- One of two rods that slide a hot nozzle ring in a turbocharger; each moves 15 mm.
- Datum: the end at the ring, with the nozzle open. Travel is toward the ring.
- At the ring: a shoulder screw with an M4 thread 8 mm long holds the ring against the rod's end.
- Guide: a cast-iron bush, 11.96 mm bore once pressed in, from 20 to 56 mm.
- Far end: a bronze block 8 mm thick, centred at 83.5 mm, is held by a shoulder screw (shoulder 6 x 10 mm, thread M5 x 9.5 mm). The block needs 0.2 mm of play to slide sideways.
- A split ring, 12 x 1.5 mm with a 0.5 mm wall, must keep gas from the oil and stay in the bush throughout.
- Load: 150 N, or 300 N if one rod takes it all.
- The ring reaches 700 °C, with gas at 450 kPa; the bush is in a cooled housing.
- 40,000 a year.

The rod must slide dry at its hot end without rusting or scoring, so it is stainless 420, turned, hardened to 46 HRC and ground to 11.88 mm. In the pressed bush that leaves 0.08 mm. Even 300 N is under 3 MPa on its full section; wear and heat matter more than strength.

The end near the ring will lose some hardness. That does no harm, because the first 20 mm never enter the bush.

The stretch from 35 to 56 mm is in the bush at both ends of the travel. The split ring's groove therefore sits at 49 mm, 1.6 mm wide and 10.7 mm across.

The rod is 79.4 mm long. Its far end has a 6.1 mm counterbore, 1.8 mm deep, which takes the start of the screw's 10 mm shoulder. That leaves 8.2 mm between rod and screw head, so the 8 mm block has its 0.2 mm of play however hard the screw is tightened. Both ends are drilled and tapped, M4 and M5.

CAD program (CadQuery, mm):

```python
"""Push rod, along X. Its end at the ring, the datum, lies at x = -23; the far end points to +X."""

from math import radians, tan
import cadquery as cq

NOZZLE_X = -31
NOZZLE_WEB = 8
TRAVEL = 15
RING_GROOVE = 1.6
ROD_GROOVE_D = 10.7
ROD_D = 12
ROD_PLAY = 0.12
ROD_RING_X = 26
YOKE_SHOULDER = (6, 10)
PIVOT_X = 53
BLOCK_T = 8
BLOCK_FLOAT = 0.2
ROD_R, ROD_END_X, YOKE_SLOT = (ROD_D - ROD_PLAY) / 2, PIVOT_X + (TRAVEL - BLOCK_T - BLOCK_FLOAT) / 2, BLOCK_T + BLOCK_FLOAT
WEB_X = NOZZLE_X + NOZZLE_WEB


def drilled(x, way, d, depth, thread):
    """A threaded hole with a drill point, running from x along +X or -X."""
    r, tip = d / 2, d / 2 / tan(radians(59))
    thread_d, _, thread_depth = thread
    return (
        cq.Workplane(cq.Plane(origin=(x, 0, 0), xDir=(way, 0, 0), normal=(0, 0, 1)))
        .polyline([
            (0, 0), (depth + tip, 0), (depth, r),
            (thread_depth, r), (thread_depth, thread_d / 2), (0, thread_d / 2),
        ])
        .close()
        .revolve(360, (0, 0, 0), (1, 0, 0))
    )


groove = (
    cq.Workplane("YZ", origin=(ROD_RING_X, 0, 0))
    .circle(ROD_R + 1)
    .circle(ROD_GROOVE_D / 2)
    .extrude(RING_GROOVE)
)

rod = (
    cq.Workplane("YZ", origin=(WEB_X, 0, 0))
    .circle(ROD_R)
    .extrude(ROD_END_X - WEB_X)
    .faces(">X")
    .workplane(centerOption="CenterOfMass")
    .hole(YOKE_SHOULDER[0] + 0.1, YOKE_SHOULDER[1] - YOKE_SLOT)
    .cut(groove)
    .cut(drilled(WEB_X, 1, 3.3, 12, (4, 0.7, 10)))
    .cut(drilled(ROD_END_X, -1, 4.2, 15.5, (5, 0.8, 13)))
)

result = rod
```
